Behind a servo motor's stator, one part carries brake, rear bearing, resolver and connections. Lengths in mm count rearward from its joint with the stator housing; x and y from the shaft's axis, seen from the rear.

- Stator housing: bore 162, sealed by an O-ring with 2 mm cord; M8 threads at (-48, 83) and quarter turns; 4 mm dowel at (46, 82).
- Brake: 120 across, 55 N m, flat back at 11; M6 threads on a 110 circle at 45°.
- Bearing: 52 across, from 12 to 27, floating, 640 N; a spring washer behind it needs 2.4.
- Resolver: 36.83 across, flange at 41; three M4 clamp screws on a 55 circle.
- Plug brackets on M4 at (-15, ±50.5) and (-26, ±50.5), earth screw M5 at (-48, -14), all at 19.
- Two lead sleeves, 9.9 across, pass to the rear.
- Cover at 48: M5 at (46, 82) and quarter turns.
- Cable cover, 65 x 33, on the +x side at 28: M5 at y = ±26.5.
- 6,000 a year.

So many seats on one axis are best turned in one piece, so this is a gravity die casting in A356 with side slides for the cable port. A 5 mm web lies against the brake's flat back. In front of it a cup centres the brake; behind it a hub holds bearing and resolver in line.

The bearing seat is 52.02 mm, so the outer ring can slide. A groove of 55.3 mm in it takes an O-ring with 2 mm cord, which keeps the loose ring from creeping round. The seat runs on 2.4 mm for the spring washer.

The M8 screws pass through lugs 7 mm thick. Behind the lugs the outline is notched, so a key reaches the heads from the rear. Bosses lift the brackets and the earth screw 3 mm above the web. Two 10 mm holes pass the lead sleeves outside the brake's cup. Shallow slots under the cover's edge let it be prised off.

The model, in FreeCAD:

```python
"""Rear housing. z runs to the rear from the motor's front flange face, so the joint with the stator housing lies at z = 162; y is up."""

import math
import FreeCAD as App
import Part
from FreeCAD import Vector

SIDE = 180
HALF = SIDE / 2
CHANNEL_R = 88
CHANNEL_FILLET = 4
BEAD_R = 7
SHOULDER = 54
SHOULDER_R = 8
BODY_SCREW_AT = (-48, HALF - BEAD_R)
SHOULDER_AT = (SHOULDER - SHOULDER_R, HALF - SHOULDER_R)  # cover screws and dowels
NOTCH_AT = (-40, 75.5)
NOTCH_R = 2.5
QUARTERS = (0, 90, 180, 270)
HOUSING_END = 162
LUG_END = 169
REAR_END = 210
LENGTH = 218
STOCK = 1.2  # for machining
CAST_R = 1.5
DRAFT = 1
CORE_DRAFT = 2
REAR_DRAFT = 0.7
LEAD_IN = 0.5
SPIGOT_PLAY = 0.03  # on the diameter, in the stator housing's bore
REAR_SPIGOT_L = 7
SPIGOT_WALL = 4.5
REAR_SPIGOT_D = 162
BODY_GROOVE = (1.55, 2, 2.8)  # depth, distance from the joint, width
DOWEL_HOLE = (4.3, 5)  # diameter, depth
REAR_BEARING = (25, 52, 15)  # 6205, which passes through the brake
REAR_BEARING_Z = 174
WAVE = (51.6, 43.5, 0.6, 2.4)  # outside, inside, sheet, working height
WAVE_Z = REAR_BEARING_Z + REAR_BEARING[2]
CREEP_GROOVE = (55.3, 179, 2.8)  # floor diameter, start, width
SEAT_PLAY = 0.02  # H7, rear housing
BRAKE_D = 120
BRAKE_Z = (136, 173)
BRAKE_PCD = 110
RESOLVER_D = 36.83  # frame size 15, 1.450 in
RESOLVER_PLAY = 0.04
CLAMP_PCD = 55
CLAMP_ANGLES = (60, 180, 300)
OVAL = (66, 34)
OVAL_Z = 190
OVAL_SEAT = 89
PRY_SLOT = (14, 1.5, -29, 88.5)  # under the cover's edge, beside each notch: length, height, middle, floor
REAR_WALL = 5
FLOOR_Z = HOUSING_END + REAR_WALL
DECK_Z = BRAKE_Z[1] + REAR_WALL
DRUM_D = 129
REAR_HUB_D = 66
REAR_HUB_END = 203
BOSS_D = 10
PAD_Z = DECK_Z + 3
LEAD_HOLE = (10, 142)  # diameter, circle
LEAD_ANGLES = (135, 225)  # power and brake, thermistors
PORT = (38, 23, 4)  # with its corner radius; the harness' plugs pass through it
GLAND_SCREW_Y = 26.5
GLAND_RIB = (73, 198)  # inner face, top
EARTH_AT = (-48, -14)
GASKET_BAND = 3
BRACKET_AT = (-5, 58.5)
BRACKET_HOLES = (-10, -21)
BRACKET_ROWS = 8  # a row of holes on each side of the middle, so that it fits left and right
METRIC = {4: (0.7, 4.5, 7, 3), 5: (0.8, 5.5, 8.5, 4), 6: (1, 6.6, 10, 5), 8: (1.25, 9, 13, 6)}
DRILL_POINT = 140
THREAD_DEPTH = {"cover": 11, "gland": 9, "clamp": 8}
AXIS = Vector(0, 0, 1)


def tan(angle):
    return math.tan(math.radians(angle))


def turned(point, angle):
    c, s = math.cos(math.radians(angle)), math.sin(math.radians(angle))
    return (point[0] * c - point[1] * s, point[0] * s + point[1] * c)


def on_circle(diameter, angles):
    return [turned((diameter / 2, 0), a) for a in angles]


def closed_wire(corners):
    """A wire through corners, each of them one point or the three points of an arc."""
    edges = []
    for k, corner in enumerate(corners):
        if len(corner) == 3:
            edges.append(Part.Arc(*corner).toShape())
        following = corners[(k + 1) % len(corners)][0]
        if corner[-1].distanceToPoint(following) > 1e-6:
            edges.append(Part.LineSegment(corner[-1], following).toShape())
    return Part.Wire(edges)


def revolved(points, rounded=()):
    """A round feature through points (diameter, z); those listed by number have the castings' radius."""
    points = [Vector(d / 2, 0, z) for d, z in points]
    corners = []
    for k, p in enumerate(points):
        if k in rounded:
            a = (points[k - 1] - p).normalize()
            b = (points[(k + 1) % len(points)] - p).normalize()
            half = a.getAngle(b) / 2
            reach = CAST_R / math.tan(half)
            middle = p + (a + b).normalize() * (CAST_R / math.sin(half) - CAST_R)
            corners.append([p + a * reach, middle, p + b * reach])
        else:
            corners.append([p])
    return Part.Face(closed_wire(corners)).revolve(Vector(0, 0, 0), AXIS, 360)


def drill_depth(d, thread):
    return thread + 3 * METRIC[d][0]


def drilled(d, depth):
    """A blind hole from z = 0 downward, with the drill's point."""
    return revolved([(0, 0), (d, 0), (d, -depth), (0, -depth - d / 2 / tan(DRILL_POINT / 2))])


def tapped(d, thread):
    """A blind thread from z = 0 downward, drilled three pitches deeper."""
    hole = drilled(d - METRIC[d][0], drill_depth(d, thread))
    return hole.fuse(Part.makeCylinder(d / 2, thread, Vector(0, 0, -thread)))


BODY_SCREWS = [turned(BODY_SCREW_AT, a) for a in QUARTERS]
COVER_SCREWS = [turned(SHOULDER_AT, a) for a in QUARTERS]
BRAKE_SCREWS = on_circle(BRAKE_PCD, [a + 45 for a in QUARTERS])
CLAMP_SCREWS = on_circle(CLAMP_PCD, CLAMP_ANGLES)
BRACKET_SCREWS = [(BRACKET_AT[0] + x, side * (BRACKET_AT[1] - BRACKET_ROWS)) for side in (1, -1) for x in BRACKET_HOLES]
LEAD_HOLES = on_circle(LEAD_HOLE[1], LEAD_ANGLES)
PAD_SCREWS = [*BRACKET_SCREWS, EARTH_AT]


# Outlines are lists of arcs (centre x, centre y, radius, start angle, end angle), joined by lines.
# They run counterclockwise; an arc that runs clockwise rounds an inner corner.

def four_times(arcs):
    return [(*turned((x, y), a), r, start + a, end + a) for a in QUARTERS for x, y, r, start, end in arcs]


def channel_fillet(x, floor, r):
    """Centre of the fillet between a wall at x and the round floor, and its direction from the axis."""
    cx = x + math.copysign(r, x)
    cy = math.sqrt((floor + r)**2 - cx**2)
    return cx, cy, math.degrees(math.atan2(cy, cx))


def channelled(arcs):
    """The outline with these arcs on each side and the channels between the sides."""
    x1, y1, a1 = channel_fillet(SHOULDER, CHANNEL_R, CHANNEL_FILLET)
    x2, y2, a2 = channel_fillet(BODY_SCREW_AT[0] - BEAD_R, CHANNEL_R, CHANNEL_FILLET)
    return four_times([
        (x1, y1, CHANNEL_FILLET, a1 + 180, 180),
        *arcs,
        (x2, y2, CHANNEL_FILLET, 0, a2 - 180),
        (0, 0, CHANNEL_R, a2, a1 + 90),
    ])


def body_outline():
    return channelled([(*SHOULDER_AT, SHOULDER_R, 0, 90), (*BODY_SCREW_AT, BEAD_R, 90, 180)])


def notched_outline():
    """The body's outline behind the screw lugs, where the beads are cut away."""
    bead = BODY_SCREW_AT[0] - BEAD_R
    wall, step = NOTCH_AT
    return channelled([
        (*SHOULDER_AT, SHOULDER_R, 0, 90),
        (wall + NOTCH_R, HALF - NOTCH_R, NOTCH_R, 90, 180),
        (wall - NOTCH_R, step + NOTCH_R, NOTCH_R, 0, -90),
        (bead + NOTCH_R, step - NOTCH_R, NOTCH_R, 90, 180),
    ])


def room_outline():
    """The mouth of the connection room"""
    top, floor = HALF - REAR_WALL, CHANNEL_R - REAR_WALL
    wall, step, post = NOTCH_AT[0] + REAR_WALL, NOTCH_AT[1] - REAR_WALL, SHOULDER_AT[0] - REAR_WALL - GASKET_BAND
    r = 4
    x1, y1, a1 = channel_fillet(post, floor, r)
    y2 = step - r
    x2 = -math.sqrt((floor - r)**2 - y2**2)
    a2 = math.degrees(math.atan2(y2, x2))
    return four_times([
        (x1, y1, r, a1 + 180, 180),
        (post - r, top - r, r, 0, 90),
        (wall + r, top - r, r, 90, 180),
        (wall - r, step + r, r, 0, -90),
        (x2, y2, r, 90, a2),
        (0, 0, floor, a2, a1 + 90),
    ])


def rounded_rectangle(x, y, length, width, r):
    """A rectangle with its low corner at (x, y)."""
    return [
        (x + length - r, y + r, r, -90, 0),
        (x + length - r, y + width - r, r, 0, 90),
        (x + r, y + width - r, r, 90, 180),
        (x + r, y + r, r, 180, 270),
    ]


def outline_wire(arcs, inset, z):
    corners = []
    for x, y, r, start, end in arcs:
        radius = r - inset if end > start else r + inset
        angles = [math.radians(a) for a in (start, (start + end) / 2, end)]
        corners.append([Vector(x + radius * math.cos(a), y + radius * math.sin(a), z) for a in angles])
    return closed_wire(corners)


def drafted(outline, start, end, angle):
    """A block whose walls lean in on their way from z = start to z = end."""
    inset = abs(end - start) * tan(angle)
    return Part.makeLoft([outline_wire(outline, 0, start), outline_wire(outline, inset, end)], True, True)


def boss(d, floor, top, rounded=(2,)):
    """A cast boss, with draft and a radius at its foot."""
    foot = d + 2 * (top - floor) * tan(CORE_DRAFT)
    return revolved([(0, top), (d, top), (foot, floor), (foot + 3 * CAST_R, floor), (foot + 3 * CAST_R, floor - 1), (0, floor - 1)], rounded)


def spigot_profile(bore, joint, tip):
    """The spigot with its O-ring groove, from the joint face to the tip."""
    d, (depth, start, width), length = bore - SPIGOT_PLAY, BODY_GROOVE, abs(tip - joint)
    steps = [(d, 0), (d, start), (bore - 2 * depth, start), (bore - 2 * depth, start + width), (d, start + width), (d, length - LEAD_IN), (d - 2 * LEAD_IN, length)]
    return [(dia, joint + math.copysign(z, tip - joint)) for dia, z in steps]


REAR_SEAT_D = REAR_BEARING[1] + SEAT_PLAY
REAR_SPIGOT_END = HOUSING_END - REAR_SPIGOT_L
BRAKE_SEAT_D = BRAKE_D + 0.05
REAR_SEAT_PROFILE = [(REAR_SEAT_D + 2 * LEAD_IN, BRAKE_Z[1]), (REAR_SEAT_D, REAR_BEARING_Z), (REAR_SEAT_D, WAVE_Z + WAVE[3]), (RESOLVER_D + RESOLVER_PLAY, WAVE_Z + WAVE[3]), (RESOLVER_D + RESOLVER_PLAY, REAR_HUB_END)]
BRAKE_SEAT_PROFILE = [(BRAKE_SEAT_D + 2 * LEAD_IN, HOUSING_END), (BRAKE_SEAT_D, HOUSING_END + LEAD_IN), (BRAKE_SEAT_D, BRAKE_Z[1])]
PARTING_Z = HOUSING_END - STOCK
GLAND_FACE = App.Placement(Vector(OVAL_SEAT, 0, OVAL_Z), App.Rotation(Vector(0, 1, 0), Vector(0, 0, 1), Vector(1, 0, 0), "ZXY"))
SPARE_FACE = App.Placement(Vector(0, OVAL_SEAT, OVAL_Z), App.Rotation(Vector(-1, 0, 0), Vector(0, 0, 1), Vector(0, 1, 0), "ZXY"))
GLAND_SCREWS = [(-GLAND_SCREW_Y, 0), (GLAND_SCREW_Y, 0)]


def oval_seat(face):
    r = OVAL[1] / 2
    x = OVAL[0] / 2 - r
    seat = drafted([(x, 0, r, -90, 90), (-x, 0, r, 90, 270)], 0, 3, -10)
    return seat.transformed(face.toMatrix())


def cable_port():
    length, width, r = PORT
    port = drafted(rounded_rectangle(-length / 2, -width / 2, length, width, r), 0, -REAR_WALL - 1.5, 2 * CORE_DRAFT)
    return port.transformed(GLAND_FACE.toMatrix())


def rear_casting():
    top, tip, rim = REAR_END + STOCK, REAR_SPIGOT_END - STOCK, REAR_SPIGOT_D - 2 * SPIGOT_WALL
    hub_top = REAR_HUB_END + STOCK
    lean = lambda height: 2 * height * tan(CORE_DRAFT)
    casting = drafted(notched_outline(), PARTING_Z, top, REAR_DRAFT)
    # screw lugs, where the beads are left standing
    lug = drafted(body_outline(), PARTING_Z, LUG_END, REAR_DRAFT).common(
        Part.makeBox(60, 20, LUG_END - PARTING_Z + 2, Vector(-HALF, 72, PARTING_Z - 1)))
    casting = casting.fuse([lug.rotated(Vector(0, 0, 0), AXIS, a) for a in QUARTERS]).removeSplitter()
    room = drafted(room_outline(), top, FLOOR_Z, DRAFT)
    room = room.makeFillet(CAST_R, [e for e in room.Edges if e.CenterOfMass.z < FLOOR_Z + 0.01])
    casting = casting.cut(room)
    # drum over the brake, and bearing hub
    features = [boss(DRUM_D, FLOOR_Z, DECK_Z, (1, 2)), boss(REAR_HUB_D, DECK_Z, hub_top)]
    spigot = REAR_SPIGOT_D + 2 * STOCK
    features.append(revolved([(rim - 5, FLOOR_Z - 1), (rim - 5, PARTING_Z), (rim - lean(REAR_SPIGOT_L), PARTING_Z), (rim, tip), (spigot, tip), (spigot + lean(REAR_SPIGOT_L), PARTING_Z), (spigot + 5, PARTING_Z), (spigot + 5, FLOOR_Z - 1)], (2, 5)))
    casting = casting.fuse(features).removeSplitter()
    # bosses for plug brackets and earth screw; ribs for the gland cover's screws
    height = PAD_Z - DECK_Z + 1
    features = [Part.makeCone((BOSS_D + lean(height)) / 2, BOSS_D / 2, height, Vector(x, y, DECK_Z - 1)) for x, y in PAD_SCREWS]
    for y, width in ((-GLAND_SCREW_Y, BOSS_D), (GLAND_SCREW_Y, 1.5 * BOSS_D)):
        rib = rounded_rectangle(GLAND_RIB[0], y - BOSS_D / 2, HALF - 2 - GLAND_RIB[0], width, 2)
        features.append(drafted(rib, GLAND_RIB[1], FLOOR_Z - 1, -DRAFT))
    casting = casting.fuse(features).removeSplitter()
    # slots to prise the cover off
    length, height, middle, floor = PRY_SLOT
    slot = drafted(rounded_rectangle(middle - length / 2, floor, length, REAR_WALL, 1), REAR_END - height, top, -CORE_DRAFT)
    casting = casting.cut([slot.rotated(Vector(0, 0, 0), AXIS, a) for a in QUARTERS])
    # the gland's seat and port; the same seat lies on top, unopened
    return casting.cut([oval_seat(GLAND_FACE), oval_seat(SPARE_FACE), cable_port()])


housing = rear_casting()
# joint face, spigot, and the seats of brake, bearing and resolver
spigot = spigot_profile(REAR_SPIGOT_D, HOUSING_END, REAR_SPIGOT_END)
housing = housing.cut(revolved([(2 * SIDE, HOUSING_END), *spigot, (DRUM_D, REAR_SPIGOT_END), (DRUM_D, REAR_SPIGOT_END - 2), (2 * SIDE, REAR_SPIGOT_END - 2)]))
housing = housing.cut(revolved([(0, PARTING_Z), (BRAKE_SEAT_PROFILE[0][0], PARTING_Z), *BRAKE_SEAT_PROFILE, *REAR_SEAT_PROFILE, (BRAKE_D, REAR_HUB_END), (BRAKE_D, REAR_END),
                                (2 * SIDE, REAR_END), (2 * SIDE, LENGTH), (0, LENGTH)]))
floor, start, width = CREEP_GROOVE
housing = housing.cut(revolved([(REAR_BEARING[0], start), (floor, start), (floor, start + width), (REAR_BEARING[0], start + width)]))

holes = []
for places, d, low, high in ((BODY_SCREWS, METRIC[8][1], HOUSING_END, LUG_END), (BRAKE_SCREWS, METRIC[6][1], BRAKE_Z[1], DECK_Z), (BRACKET_SCREWS, 4, BRAKE_Z[1], PAD_Z), ([EARTH_AT], 5, BRAKE_Z[1], PAD_Z),
                             (LEAD_HOLES, LEAD_HOLE[0], REAR_SPIGOT_END, DECK_Z)):
    holes += [Part.makeCylinder(d / 2, high - low, Vector(x, y, low)) for x, y in places]
housing = housing.cut(holes)

holes = [tapped(4, THREAD_DEPTH["clamp"]).translated(Vector(x, y, REAR_HUB_END)) for x, y in CLAMP_SCREWS]
holes += [tapped(5, THREAD_DEPTH["cover"]).translated(Vector(x, y, REAR_END)) for x, y in COVER_SCREWS]
holes += [tapped(5, THREAD_DEPTH["gland"]).translated(Vector(x, y, 0)).transformed(GLAND_FACE.toMatrix()) for x, y in GLAND_SCREWS]
holes.append(drilled(*DOWEL_HOLE).rotated(Vector(0, 0, 0), Vector(1, 0, 0), 180).translated(Vector(*SHOULDER_AT, HOUSING_END)))
housing = housing.cut(holes)

result = housing
Part.show(result)
```
